- The turning top of a display stand, with a leaning exhibit on it.
- Datum: the turning axis; z = 0 is the underside.
- Eight fixed rollers touch the underside between radii 146.5 and 153.5. Their openings in the base reach radius 168 and should be hidden.
- Domed nuts on the base stand from radius 177.9 outward, up to z = 2.
- A drive hub bears under the centre. It has a 5 mm spigot, an M4 stud up to z = 14.7, and two 3 mm coiled spring pins that stand 6 mm up at radius 13, at 67.5 and 247.5 degrees; their free ends are up to 3.35 mm thick.
- Two upright cheeks, 5 mm thick, stand on top at y = ±35. Each has tongues 10 mm wide and 9.5 mm long at x = 86 and 133, and takes M4 screws from below at x = 66.5 and 116.
- Loads: 28 N of exhibit; 50 N down on the rim; 0.4 N m of drive.
- Indoors, in public view. One a year, at low cost.

Rollers and openings ask for a radius above 168 mm, and the domed nuts for less than 177.9. A 350 mm disc meets both.

It is 10 mm black acrylic, which hides the rollers and needs no finish. A 50 N hand on the rim acts 36 mm outside the line between two rollers. If only 50 mm of width carries it, the stress is 50 x 36 / 833 mm³ = 2.2 MPa, low enough for acrylic.

The tongues are 9.5 mm long, so they end inside the sheet. Their mortises reach radius 144.6 at most, and the rollers therefore run on an unbroken ring. Each mortise is 13.2 x 5.4 mm with R1.6 corners, so a cutter's round ends lie outside the square tongue.

The two pin holes are 3.4 mm wide and 6.5 mm deep from below, and do not show on top. The spigot's hole is 5.1 mm and centres the disc.

The outline is laser-cut; mortises and holes are milled and drilled from below in one setting.

The model, in build123d:

```python
"""Table."""

import math
from build123d import *

CLEAR = {1.6: 1.8, 2: 2.2, 2.5: 2.7, 3: 3.2, 4: 4.3, 8: 8.4}
PCB = 1.6
ACRYLIC = 10
DISC = 350
WEDGE = 5
WEDGE_Y = 35
WEDGE_SCREWS = (66.5, 116)
WEDGE_TABS = (86, 133)
TENON = (10, 9.5)
MORTISE = (TENON[0] + 3.2, WEDGE + 0.4, 1.6)  # round ends for the cutter
HUB_FLANGE = (36, 4)
HUB_SPIGOT = (5, 9.7)
FLAT_TURN = -22.5
PIN = (3, 10)
DOWEL_HOLE, DOWEL_AT = 3.4, 13


def polar(r, angle):
    return r * math.cos(math.radians(angle)), r * math.sin(math.radians(angle))


def entering(point, outward):
    """The place of a hole's mouth on a face with this outward normal."""
    return Plane(point, z_dir=outward).location


def turned(*outline):
    """A solid of revolution about z from (radius, height) points."""
    with BuildPart() as solid:
        with BuildSketch(Plane.XZ):
            Polygon(*outline, align=None)
        revolve(axis=Axis.Z)
    return solid.part


def drilled(d, depth):
    """A blind hole with its drill point, down from z = 0."""
    return turned((0, 0), (0, -depth - 0.18 * d), (d / 2, -depth), (d / 2, 0))


def board(outline, holes, thickness=PCB):
    """A flat piece from its outline and its (x, y, diameter) holes."""
    with BuildPart() as plate:
        with BuildSketch():
            add(outline)
            for x, y, d in holes:
                with Locations((x, y)):
                    Circle(d / 2, mode=Mode.SUBTRACT)
        extrude(amount=thickness)
    return plate.part


DISC_SCREWS = [(x, s * WEDGE_Y) for x in WEDGE_SCREWS for s in (-1, 1)]
DOWELS = [polar(DOWEL_AT, FLAT_TURN + a) for a in (90, 270)]
DOWEL_DEPTH = PIN[1] - HUB_FLANGE[1] + 0.5
DISC_MORTISES = [(x, s * WEDGE_Y) for x in WEDGE_TABS for s in (-1, 1)]


def disc_outline():
    with BuildSketch() as plan:
        Circle(DISC / 2)
    return plan.sketch


def mortises(spots):
    with BuildSketch() as slots:
        with Locations(spots):
            RectangleRounded(*MORTISE)
    return slots.sketch


with BuildPart() as table:
    add(board(disc_outline(), [(x, y, CLEAR[4]) for x, y in DISC_SCREWS] + [(0, 0, HUB_SPIGOT[0] + 0.1)], ACRYLIC))
    extrude(mortises(DISC_MORTISES), amount=ACRYLIC, mode=Mode.SUBTRACT)
    with Locations([entering((x, y, 0), (0, 0, -1)) for x, y in DOWELS]):
        add(drilled(DOWEL_HOLE, DOWEL_DEPTH), mode=Mode.SUBTRACT)

result = table.part
```
